A drone's long rotor arms fold. This part ends the moving arm tube and meets a fixed seat face to face.

Datum: the meeting face on the arm's axis; x outward, y toward the pin.
- Arm tube: 48 mm outside, to be gripped firmly.
- Hinge pin: 8 mm, along z at x = 0, y = 20. The seat's fork is 22.2 mm wide; its lugs reach x = 7.5 and start at y = 12.5. Fold: 120 degrees.
- A locking collar, bore 58.1 mm, pulls this part against the seat: its 45 degree shoulder bears from x = 14, and its lip, bore 55.3 mm, ends at x = 22. Unlocked, it slides 47 mm or more outward, or it strikes the seat's thread before the fold ends.
- Water stays out under the lip.
- An 8 mm loom, 8 mm hose and 4 mm lead pass along the axis.
- Bending: 220 N m locked, 23 N m on the pin unlocked.
- 400 a year.

Bore, shoulder and seal groove must share one axis, so the body is turned from 6061-T6 in one chucking; tongue and slit are milled afterwards.

- The tongue is 20 mm wide. With a 1 mm bush flange on each face it fills the 22.2 mm fork with 0.2 mm of play.
- Beside it, reliefs reach 13 mm from the pin. The lugs' corners swing at 10.6 mm.
- The barrel is 58 mm, then drops by a 45 degree shoulder to a 55 mm sleeve on which the collar slides back 51 mm. A groove under the lip holds an O-ring.
- The tube enters 64 mm. A 43.5 mm slit lets an outside clamp close the end on it, and two holes pass screws into the carbon.
- Where the tube starts, the 3.45 mm wall sees up to 220 N m, or 32 MPa.
- The 24 mm bore passes the lines. Its edge inside the tube is eased by 2 mm, and the tongue's tip by up to 1.5 mm. The tip's countersink ends 6 mm short of the meeting face and would leave the bore's rim there sharp, where the lines slide at each fold, so that rim has its own 0.4 mm chamfer. It stays clear of the tongue's underside, which lies only 0.5 mm beyond the bore.

The model, in FreeCAD:

```python
"""Side hinge socket."""

import FreeCAD as App
import Part
from FreeCAD import Vector

TUBE = 48
SLEEVE = 55
BARREL = 58
BORE = 24
OFFSET = 20
LUG = 7.5
TONGUE = 20
RELIEF = 13
RELIEF_DEPTH = 13  # the reliefs beside the tongue end short of the collar's shoulder and the ring's groove
PIN_D = 8
BUSH_WALL = 1
KNUCKLE_MOUTH = 0.4
SHOULDER_X = 14
LOCK_GROOVE = (1.5, 2.7)
LOCK_X = 17.5
TUBE_SEAT = 24
SOCKET_END = 88
BORE_MOUTH = 2
FACE_MOUTH = 0.4  # on the meeting face, where the tongue's underside lies 0.5 beyond the bore
KEY_HOLE = 4.1
CLAMP_W = 15
CLAMP_SEAT_WALL = 1.5
SLIT_W = 3
SLIT_LENGTH = 42
X, Y, Z = Vector(1, 0, 0), Vector(0, 1, 0), Vector(0, 0, 1)
SIDES = (1, -1)

clamp_seat = TUBE + 2 * CLAMP_SEAT_WALL
lock_groove_d = SLEEVE - 2 * LOCK_GROOVE[0]


def block(x0, x1, y0, y1, z0, z1):
    return Part.makeBox(x1 - x0, y1 - y0, z1 - z0, Vector(x0, y0, z0))


def turned(profile):
    """Revolves (diameter, place along the axis) pairs."""
    points = [Vector(along, d / 2, 0) for d, along in profile]
    face = Part.Face(Part.makePolygon(points + points[:1]))
    return face.revolve(Vector(0, 0, 0), X, 360)


def countersink(d, mouth, at, way):
    return Part.makeCone(mouth / 2, d / 2 - 0.1, (mouth - d) / 2 + 0.1, at, way)


def socket_profile():
    """Outside, from the tube's end over the ring's groove and the collar's shoulder to the tongue; then the bore the same way."""
    groove = [(SLEEVE, LOCK_X + LOCK_GROOVE[1]), (lock_groove_d, LOCK_X + LOCK_GROOVE[1]), (lock_groove_d, LOCK_X), (SLEEVE, LOCK_X)]
    outside = [(clamp_seat, SOCKET_END), (clamp_seat, SOCKET_END - CLAMP_W), (SLEEVE, SOCKET_END - CLAMP_W), *groove,
               (SLEEVE, SHOULDER_X + (BARREL - SLEEVE) / 2), (BARREL, SHOULDER_X), (BARREL, -LUG)]
    bore = [(TUBE + 1, SOCKET_END), (TUBE + 0.1, SOCKET_END - 0.8), (TUBE + 0.1, TUBE_SEAT), (BORE, TUBE_SEAT), (BORE, -LUG)]
    return outside, bore


def loom_mouth(x, way, size=BORE_MOUTH):
    """Breaks the edge that the loom slides over."""
    return countersink(BORE, BORE + 2 * size, X * x, way)


def socket_mouths():
    return [loom_mouth(-LUG, X), loom_mouth(0, X, FACE_MOUTH), loom_mouth(TUBE_SEAT, -X)]


def key_holes(x):
    """Square to the slit, under the crowns of the clamp."""
    return [Part.makeCylinder(KEY_HOLE / 2, 6, X * x + Y * (side * clamp_seat / 2), Y * -side) for side in SIDES]


def bush_holes():
    """One reamed hole through the tongue, eased at both faces, for two bushes that stop on their flanges."""
    d, half = PIN_D + 2 * BUSH_WALL, TONGUE / 2
    hole = Part.makeCylinder(d / 2, TONGUE + 1, Vector(0, OFFSET, half), -Z)
    return [hole, *[countersink(d, d + 2 * KNUCKLE_MOUTH, Vector(0, OFFSET, side * half), Z * -side) for side in SIDES]]


def slit(mouth, end):
    """Lets the clamp close a socket on its tube."""
    half, beyond = SLIT_W / 2, mouth + SLIT_W
    sides = Part.makePolygon([Vector(end, -half, 0), Vector(beyond, -half, 0), Vector(beyond, half, 0), Vector(end, half, 0)])
    round_end = Part.Arc(Vector(end, half, 0), Vector(end - half, 0, 0), Vector(end, -half, 0)).toShape()
    return Part.Face(Part.Wire(sides.Edges + [round_end])).extrude(Z * 40)


def tongue_reliefs():
    """The room for the seat's lugs on both sides of the tongue."""
    back, half = OFFSET - RELIEF, TONGUE / 2
    reliefs = []
    for side in SIDES:
        z0, z1 = sorted((side * half, side * 50))
        room = block(-LUG, RELIEF_DEPTH, back, 50, z0, z1)
        corner = [e for e in room.Edges
                  if abs(e.CenterOfMass.y - back) < 0.01 and abs(e.CenterOfMass.z - side * half) < 0.01]
        reliefs.append(room.makeFillet(3.2, corner))
    return reliefs


outside, bore = socket_profile()
socket = turned(outside + bore[::-1])
socket = socket.cut(block(-LUG, 0, -40, OFFSET - LUG, -40, 40))
for tool in [*tongue_reliefs(), *socket_mouths(), *bush_holes(), *key_holes(SOCKET_END - CLAMP_W / 2)]:
    socket = socket.cut(tool)
socket = socket.cut(slit(SOCKET_END, SOCKET_END - SLIT_LENGTH))

result = socket.removeSplitter()
Part.show(result)
```
